This body holds the ring coil of a round lifting magnet and carries its flux to the workpiece. Datum: the axis and the plane on which the coil former sits.

- Coil former: bore 20.8 mm, chamfered 0.8 mm at the seat to clear a radius at the pole's root, outside 44 mm, 17.2 mm high. Resin covers its front by 1 mm and must stay below the working face.
- Its key, 2.3 mm across and 1.2 mm long, points down 16 mm from the axis, toward the leads.
- Its wire ties hang 1.1 mm below the seat at 20.6 mm radius and must hang free.
- Lead bush: nylon tube, 4 mm outside, 2.8 mm long, pressed in radially. Its axis lies in the seat plane; it covers both edges of its hole.
- Host: central M6 screw from behind, entering 7 to 9 mm.
- Pull 600 N from 450 ampere-turns; at most 30 N after switch-off.
- Room: 60 mm diameter, 30 mm high.
- Coolant splash.
- 5,000 a year; no face-grooving tool.

A joint in the flux path would waste ampere-turns, so wall, floor and pole are one piece. Without a face-grooving tool, I cold extrude the cup in C10C, then face, tap and drill it. Annealing lets it release the work, and nickel keeps coolant off.

The 20.5 mm pole leaves the former 0.3 mm of play. The 45 mm bore leaves 0.5 mm round it for resin. A 50 mm outside gives the wall 373 mm², against the pole's 330. The floor is 5.5 mm, over a quarter of the pole's diameter.

Along the wall the floor drops to 3 mm. This gutter clears the wire ties and lets the 3.8 mm lead hole pass through plain wall; the bush sits 0.2 mm tight in it. A 2.5 mm hole, 1.5 mm deep, takes the key.

The face stands 1.3 mm above the former, so the resin ends 0.3 mm below it. The M6 thread is full to 10 mm, beyond the longest screw.

The model, in OpenSCAD:

```openscad
// Pot. Wall, floor and centre pole in one piece, so that no joint lies in the flux path.
//
// Z runs from the pot's back, at 0, to the working face; the coil former sits at Z = FLOOR. The leads leave along +X.

$fn = 96;

POT_D = 50;
POT_H = 24;
BORE_D = 45;
POLE_D = 20.5;
RIM_CHAMFER = 0.4;
EDGE_BREAK = 0.15;
BACK_CHAMFER = 1;
FLOOR = 5.5;  // over a quarter of the pole's diameter, to carry its flux
FLOOR_R = 1;  // at the pole's root and on the gutter's flank
GUTTER_FLOOR = 3;
GUTTER_W = 2;
GUTTER_FLANK = 30;
GUTTER_R = 0.5;
LEAD_HOLE_Z = 5.5;
LEAD_HOLE_D = 3.8;  // 0.2 tight on the lead bush, more than drill and tube scatter
LEAD_HOLE_CHAMFER = 0.3;  // lead-in for the bush
KEY_X = 16;  // takes the bobbin's key
KEY_HOLE_D = 2.5;
KEY_HOLE_DEPTH = 1.5;
THREAD_D = 6;  // ISO 261 M6 x 1, class 6H, for the host's screw
THREAD_PITCH = 1;
THREAD_DEPTH = 10;  // of full thread
TAP_DEPTH = THREAD_DEPTH + 3 * THREAD_PITCH;  // with the run-out that the tap's lead leaves
TAP_DRILL_D = THREAD_D - THREAD_PITCH;
TAP_DRILL_DEPTH = TAP_DEPTH + 1.5 * THREAD_PITCH;
COUNTERSINK_D = 7;
DRILL_POINT = 118;

eps = 0.01;

// Length of a twist drill's point.
function point_length(d) = d / 2 / tan(DRILL_POINT / 2);

// Points of an arc from angle a to angle b.
function arc(centre, r, a, b, steps = 8) =
    [for (i = [0:steps]) let (t = a + (b - a) * i / steps) centre + r * [cos(t), sin(t)]];

// Half section of the pot's body, with its outer chamfers.
module body_section() {
    polygon([
        [0, 0],
        [POT_D / 2 - BACK_CHAMFER, 0],
        [POT_D / 2, BACK_CHAMFER],
        [POT_D / 2, POT_H - RIM_CHAMFER],
        [POT_D / 2 - RIM_CHAMFER, POT_H],
        [0, POT_H]
    ]);
}

// Half section of the pot's coil groove and its gutter, up to a height, with the edge breaks at its mouth.
module groove_section(top) {
    foot_r = BORE_D / 2 - GUTTER_W;
    brim_r = foot_r - (FLOOR - GUTTER_FLOOR) * tan(GUTTER_FLANK);
    tangent = FLOOR_R * tan((90 - GUTTER_FLANK) / 2);
    polygon(concat(
        arc([POLE_D / 2 + FLOOR_R, FLOOR + FLOOR_R], FLOOR_R, 180, 270),
        arc([brim_r - tangent, FLOOR - FLOOR_R], FLOOR_R, 90, GUTTER_FLANK),
        arc([foot_r + tangent, GUTTER_FLOOR + FLOOR_R], FLOOR_R, 180 + GUTTER_FLANK, 270),
        arc([BORE_D / 2 - GUTTER_R, GUTTER_FLOOR + GUTTER_R], GUTTER_R, 270, 360),
        [
            [BORE_D / 2, top - EDGE_BREAK],
            [BORE_D / 2 + EDGE_BREAK + eps, top + eps],
            [POLE_D / 2 - EDGE_BREAK - eps, top + eps],
            [POLE_D / 2, top - EDGE_BREAK]
        ]
    ));
}

// Half section of the mounting thread with its run-out.
module thread_section() {
    polygon([
        [0, -eps],
        [COUNTERSINK_D / 2 + eps, -eps],
        [THREAD_D / 2, (COUNTERSINK_D - THREAD_D) / 2],
        [THREAD_D / 2, TAP_DEPTH],
        [TAP_DRILL_D / 2, TAP_DEPTH],
        [TAP_DRILL_D / 2, TAP_DRILL_DEPTH],
        [0, TAP_DRILL_DEPTH + point_length(TAP_DRILL_D)]
    ]);
}

// The countersunk hole through the wall, run out into the air at both ends.
module lead_hole() {
    hole_r = LEAD_HOLE_D / 2;
    past = LEAD_HOLE_CHAMFER / 2;
    inner = BORE_D / 2 - past;
    outer = POT_D / 2 + past;
    translate([0, 0, LEAD_HOLE_Z])
        rotate([0, 90, 0])
            rotate_extrude()
                polygon([
                    [0, inner],
                    [hole_r, inner],
                    [hole_r, POT_D / 2 - LEAD_HOLE_CHAMFER],
                    [hole_r + LEAD_HOLE_CHAMFER + past, outer],
                    [0, outer]
                ]);
}

module key_hole() {
    translate([KEY_X, 0, FLOOR])
        rotate_extrude()
            polygon([
                [0, -KEY_HOLE_DEPTH - point_length(KEY_HOLE_D)],
                [KEY_HOLE_D / 2, -KEY_HOLE_DEPTH],
                [KEY_HOLE_D / 2, eps],
                [0, eps]
            ]);
}

difference() {
    rotate_extrude()
        difference() {
            body_section();
            groove_section(POT_H);
            thread_section();
        }
    lead_hole();
    key_hole();
}
```
